This part joins tyre, gear and covers of a driven wheel; we need 40 a year. Datum: wheel axis and the tyre's middle plane, outboard positive.

- Tyre: made for a 150 mm rim, 114 wide over its beads. Each cover's flange, 164 across, must squeeze its bead by 3.
- Covers: spigots 130.94 across outboard, reaching in to +40.4, and 127.94 inboard, reaching in to -48. Both carry an O-ring between 49.7 and 52.4 from the datum. Each has six 5.5 holes on a 140 circle, the first at 0°.
- Steel ring gear: 130.08 across, from +28 to +40, pressed in. A 4 mm radial dowel at +37.5, at 90°, locks it.
- A rotor 123 across spins inside, from -36 to -4.

Peak torque is 25 N m, wheel load 600 N. The hub gets warm, and rain and juice reach the outside.

Ring gear and covers must run true to each other, so I bore all their seats in one chucking, from aluminium 6061 tube. The bore steps 128, 130, 131 toward the outboard end, so one bar reaches everything.

The 1 mm step at +28 is the ring gear's stop. Its seat is 8 long with 0.08 of interference; beyond it the bore opens to 131, so the gear enters freely. Because warm aluminium lets go of steel, the 4 mm dowel hole goes right through the wall. The dowel then carries 25 / 0.065 = 385 N, about 31 MPa in shear.

The length is 108, which squeezes each bead by 3. The 150 outside leaves walls of 11 and 9.5, room for M5 threads 12 deep on the 140 circle. Chamfers at both mouths lead the O-rings in. The outside is knurled to grip the tyre, and the barrel is anodised.

The model, in build123d:

```python
"""Rim barrel."""

import math
from build123d import *

CUT = Mode.SUBTRACT
BOTH = (-1, 1)
PITCH = {3: 0.5, 4: 0.7, 5: 0.8, 6: 1, 8: 1.25}
RIM_D, RIM_HALF, RIM_BORE, RING_SEAT, RING_SEAT_L, COVER_SEAT = 150, 54, 128, 130, 8, 131
COVER_PCD = 140
COVER_SCREWS = 6
GEAR_Z = 28
RING_PIN_Z = GEAR_Z + RING_SEAT_L + 1.5
RING_PIN_ANGLE = 90


def polar(radius, angle):
    return radius * math.cos(math.radians(angle)), radius * math.sin(math.radians(angle))


def ring_of(pcd, count, start=0):
    return [polar(pcd / 2, start + 360 * k / count) for k in range(count)]


def boss(d, z0, z1, at=((0, 0),), plane=Plane.XY, mode=Mode.ADD):
    with Locations(*[plane.location * Pos(x, y, (z0 + z1) / 2) for x, y in at]):
        Cylinder(d / 2, abs(z1 - z0), mode=mode)


def bore(d, z0, z1, at=((0, 0),), plane=Plane.XY):
    boss(d, z0, z1, at, plane, CUT)


def tapped(size, mouth, end, at=((0, 0),), plane=Plane.XY):
    """Blind threads, with the tap drill three pitches deeper."""
    bore(size, mouth, end, at, plane)
    bore(size - PITCH[size], end, end + math.copysign(3 * PITCH[size], end - mouth), at, plane)


def turned(*profile):
    """A body of revolution about z from (diameter, z) points."""
    with BuildSketch(Plane.XZ) as section:
        Polygon(*[(d / 2, z) for d, z in profile], align=None)
    revolve(section.sketch, Axis.Z)


BARREL_BORE = [(COVER_SEAT + 1, RIM_HALF), (COVER_SEAT, RIM_HALF - 1), (COVER_SEAT, GEAR_Z + RING_SEAT_L + 1), (RING_SEAT, GEAR_Z + RING_SEAT_L),
               (RING_SEAT, GEAR_Z), (RIM_BORE, GEAR_Z), (RIM_BORE, 1 - RIM_HALF), (RIM_BORE + 1, -RIM_HALF)]
BARREL_THREAD = 12
RING_PIN = Plane.YZ.rotated((0, 0, RING_PIN_ANGLE))  # it clocks the ring gear before its seat grips, and carries the torque when the barrel is warm

with BuildPart() as barrel:
    turned(*BARREL_BORE, (RIM_D - 1, -RIM_HALF), (RIM_D, 0.5 - RIM_HALF), (RIM_D, RIM_HALF - 0.5), (RIM_D - 1, RIM_HALF))
    for s in BOTH:
        tapped(5, s * RIM_HALF, s * (RIM_HALF - BARREL_THREAD), ring_of(COVER_PCD, COVER_SCREWS))
    bore(4, 0, RIM_D, [(0, RING_PIN_Z)], RING_PIN)

result = barrel.part
```
